Inside a rack-lifting robot, a planetary reducer lies on its side and turns the lift's crank; this part holds the reducer in the welded steel chassis. Measured from the reducer's axis, the floor plate is 46 mm below, a cross rib 46 mm to the front and a stay 48 mm to the rear, and there are 50 mm free above. The reducer has a 90 mm square flange, a pilot of 60 mm diameter and 3 mm length, and four M6 threads on a 100 mm circle at 45°. It goes in from above with the crank already shrunk on, whose 44 mm hub then lies in the plane of this part, and its screws are driven from the crank's side. It gives 200 N·m, 360 N·m at peak, and its shaft carries 1.9 kN sideways. We need 300 a year.

The crank can't come off its shaft, so a closed bore is out: the reducer could never be lowered in. I open the bore upward with a 46 mm slot, 1 mm wider each side than the crank's hub. The 60 mm seat still wraps about 260° of the pilot, so it centres as a full bore would.

The part is a flat 12 mm plate of S355, laser-cut to fill the 94 mm between rib and stay, and welded to both and to the floor, on the crank's side only: the reducer's flange clears the floor and the rib by just 1 mm, so a fillet on its side would keep it from seating. Legs of up to 5 mm clear the screws' heads. The welds to rib and stay stiffen the two arms beside the slot. At peak each screw carries 360 / 0.05 / 4 = 1.8 kN across, which is near what a clamped M6 holds by friction, so the screws must be of a high grade. About 9 mm of steel remains between the upper screw holes and the slot. Welding would pull a finished seat out of place, so the laser leaves it 0.8 mm small and it is bored on the welded chassis.

The part in FreeCAD (millimetres):

```python
"""Reducer plate, with its seat as finally bored.

x points to the rear and y up; the reducer's axis is at (-94, 77), and its flange lies on z = 0.
The crank's hub comes down the slot while the reducer is held back by its pilot's length; then the pilot slides into the seat.
"""

import math
import FreeCAD as App
import Part
from FreeCAD import Vector

CLEAR = {3: 3.4, 4: 4.5, 5: 5.5, 6: 6.6, 8: 9}  # clearance holes, ISO 273 medium
FLOOR_Z, FLOOR_T = 25, 6
BED_Z = FLOOR_Z + FLOOR_T
PLATE_T, RIB_T = 12, 6
RIB_Y = -140
RIB_Z = 124
STAY_Y = -40
CRANK_Y = -94
CRANK_Z = 77
LIFT_PILOT_D = 60
LIFT_CIRCLE = 100
SLOT_W = 46


def sin(angle):
    return math.sin(math.radians(angle))


def cos(angle):
    return math.cos(math.radians(angle))


def circle_of(diameter, count, start=0, at=(0, 0)):
    return [(at[0] + diameter / 2 * cos(start + 360 * k / count), at[1] + diameter / 2 * sin(start + 360 * k / count)) for k in range(count)]


LIFT_SCREWS = circle_of(LIFT_CIRCLE, 4, 45, (CRANK_Y, CRANK_Z))


def holes(points, diameter):
    """Round holes through the plate."""
    return [Part.makeCylinder(diameter / 2, PLATE_T + 2, Vector(x, y, -1)) for x, y in points]


def reducer_plate(seat):
    left, right = CRANK_Y - SLOT_W / 2, CRANK_Y + SLOT_W / 2
    plate = Part.makeBox(STAY_Y - RIB_T - RIB_Y, RIB_Z - BED_Z, PLATE_T, Vector(RIB_Y, BED_Z, 0))
    plate = plate.cut(Part.makeBox(SLOT_W, RIB_Z - CRANK_Z + 1, PLATE_T + 2, Vector(left, CRANK_Z, -1)))

    # the slot's mouth
    mouth = [Vector(x, RIB_Z, PLATE_T / 2) for x in (left, right)]
    plate = plate.makeFillet(3, [e for e in plate.Edges if any(e.CenterOfMass.distanceToPoint(p) < 0.01 for p in mouth)])

    return plate.cut(holes([(CRANK_Y, CRANK_Z)], seat) + holes(LIFT_SCREWS, CLEAR[6]))


result = reducer_plate(LIFT_PILOT_D)
Part.show(result)
```
